On a sailing boat's turning rig, a bracket has to carry the aft boom from the rig head. Measure from the mast's axis and the head's underside. The head offers a flat face 32 mm aft, 22 wide and 32 high, with two M5 threads at heights 7.5 and 24.5. The boom is a 16 mm carbon tube whose axis runs level 93 mm below, starting 46 mm aft, and is held by an M4 cross bolt at 64. The sail pulls up with 100 N at 756 mm aft, and knocks reach 18 N m about the mast. Below the head, a fixed gear cover reaches about 40 mm from the axis as the bracket swings past it. Expect salt spray; make two a year.

The 100 N acts 697 mm behind the bracket's upright leg, so the leg sees 70 N m. At 14 x 22 mm its section modulus is 719 mm³ and the stress about 97 MPa. 6061-T6 yields near 240 MPa, which the leg would reach at about 247 N of pull, more than twice the load.

I mill it from plate in one piece, as a weld would soften the alloy just where it bends. The leg starts 52 mm aft and the foot at 46, clear of the gear cover. The foot is 36 mm long and 28 high, with a 16.1 mm through socket into which the tube is bonded as well as bolted. Upward pull opens the joint at the bottom, so the lower screw works hardest, at about 2.7 kN. Both heads sit in counterbores. The top corner slopes at 45 degrees, and free corners have 5.5 mm radii.

The part in build123d (millimetres):

```python
"""Boom crank."""

from build123d import *

UP = (0, 0, 1)
AFT = (1, 0, 0)
FORE = (-1, 0, 0)
PORT = (0, -1, 0)
CLEAR = {2: 2.4, 3: 3.4, 4: 4.5, 5: 5.5, 8: 8.5}  # clearance holes
HEAD_H = 32
HEAD_AFT = 32
ARM_W = 22
CRANK_SCREW_Z = (7.5, 24.5)
CRANK_SEAT_X = (56, 41)
CRANK_CBORE = 9.5
AFT_BOOM_X, AFT_BOOM_DROP = (46, 790), 93
CRANK_LEG, CRANK_KNEE, CRANK_FOOT_X, CRANK_FOOT_H, CRANK_R, BOOM_SOCKET, BOOM_BOLT_X = (52, 66), 4, 82, 28, 5.5, 16.1, 64


def at(point, axis=UP):
    """The place of a part whose z axis points along axis."""
    return Plane(point, z_dir=axis).location


def holes(places, diameter, length, centred=True):
    """Drill bodies along the z axis of each place: through its origin, or down from it."""
    return [place * Solid.make_cylinder(diameter / 2, length, Plane.XY.offset(-length / 2 if centred else -length)) for place in places]


def crank_outline():
    """In (x, z), with z from the rig head's underside."""
    inner, outer = CRANK_LEG
    top, bottom = -AFT_BOOM_DROP + CRANK_FOOT_H / 2, -AFT_BOOM_DROP - CRANK_FOOT_H / 2
    corners = [(HEAD_AFT, 0), (inner, 0), (inner, top + 10), (AFT_BOOM_X[0], top), (AFT_BOOM_X[0], bottom), (CRANK_FOOT_X, bottom), (CRANK_FOOT_X, top), (outer, top),
               (outer, CRANK_KNEE), (outer + CRANK_KNEE - HEAD_H, HEAD_H), (HEAD_AFT, HEAD_H)]
    with BuildSketch() as outline:
        Polygon(*corners, align=None)
        fillet([v for v in outline.vertices() if v.X > HEAD_AFT + 1], CRANK_R)
    return outline.sketch


with BuildPart() as crank:
    with BuildSketch(Plane.XZ):
        add(crank_outline())
    extrude(amount=ARM_W / 2, both=True)
    for z, seat in zip(CRANK_SCREW_Z, CRANK_SEAT_X):
        add(holes([at((seat, 0, z), AFT)], CLEAR[5], seat, centred=False) + holes([at((seat, 0, z), FORE)], CRANK_CBORE, seat, centred=False), mode=Mode.SUBTRACT)
    add(holes([at((BOOM_BOLT_X, 0, -AFT_BOOM_DROP), AFT)], BOOM_SOCKET, CRANK_FOOT_X), mode=Mode.SUBTRACT)
    add(holes([at((BOOM_BOLT_X, 0, -AFT_BOOM_DROP), PORT)], CLEAR[4], 2 * ARM_W), mode=Mode.SUBTRACT)

result = crank.part
```
